Fitters reach the cable clamps in a robot arm through a window in its underside, 92 x 74 mm. This cover shuts the window. It lies in a milled pocket round the same centre, 116 x 100 mm with 10 mm corners and 3 mm deep, whose floor has six M4 threads, 7 mm deep, at x = −45, 0 and 45 and y = ±43. The arm sweeps over customers' fixtures, so the cover shouldn't stand out of the pocket. It sees knocks, no steady load and no water. Motor leads at 220 V run behind it, so it must be earthed to the arm, and its screws are the only path. Plan for 600 a year.

A flat cover that takes knocks and is unscrewed at service is simplest in sheet steel: DC01, laser cut, tumbled to take off the burr, and powder coated white. A moulding would need a tool for a shape with no third dimension.

The sheet is 2.66 mm thick, so it lies about 0.3 mm below the arm's surface before coating, and there is no edge to catch. Only the low button heads stand out, by about 2 mm.

The outline is 114 x 98 mm, which leaves 1 mm all round for the coating and for the pocket's tolerance. Corners of 9 mm keep that gap even round the pocket's 10 mm. The cover overlaps the window by 11 to 12 mm a side. Six 4.5 mm holes match the threads, and M4 x 8 screws reach 5.3 mm into them.

Powder coat under the screws' heads would insulate the cover from the arm. So before coating, the outer face is masked with 10 mm discs over two holes at opposite corners. The 7.6 mm heads then bear on bare steel, even if a screw sits 0.25 mm off centre in its hole, and the arm's threads are kept free of paint. A bare ring about 1.2 mm wide shows round these two heads; a wipe of oil keeps rust off it.

The part in build123d (millimetres):

```python
"""Hatch cover."""

from build123d import *

CLEAR = {3: 3.4, 4: 4.5, 5: 5.5, 6: 6.6, 8: 9, 10: 11}  # ISO 273 medium
THICK = 2.66
HATCH_PLATE = (114, 98)
HATCH_SCREWS = [(x, y) for x in (-45, 0, 45) for y in (-43, 43)]


def flat(size, r, t, holes, windows=()):
    """A rounded rectangle, or a disc if size is a number; holes (x, y, d) and windows (x, y, size, r)."""
    with BuildPart() as sheet:
        with BuildSketch():
            for x, y, outline, corner, mode in [(0, 0, size, r, Mode.ADD), *[(*w, Mode.SUBTRACT) for w in windows], *[(*h, 0, Mode.SUBTRACT) for h in holes]]:
                with Locations((x, y)):
                    if isinstance(outline, tuple):
                        RectangleRounded(*outline, corner, mode=mode)
                    else:
                        Circle(outline / 2, mode=mode)
        extrude(amount=t)
    return sheet.part


def holes_of(points, d):
    return [(x, y, d) for x, y in points]


HATCH_COVER = (HATCH_PLATE, 9, THICK, holes_of(HATCH_SCREWS, CLEAR[4]), [])

result = flat(*HATCH_COVER)
```
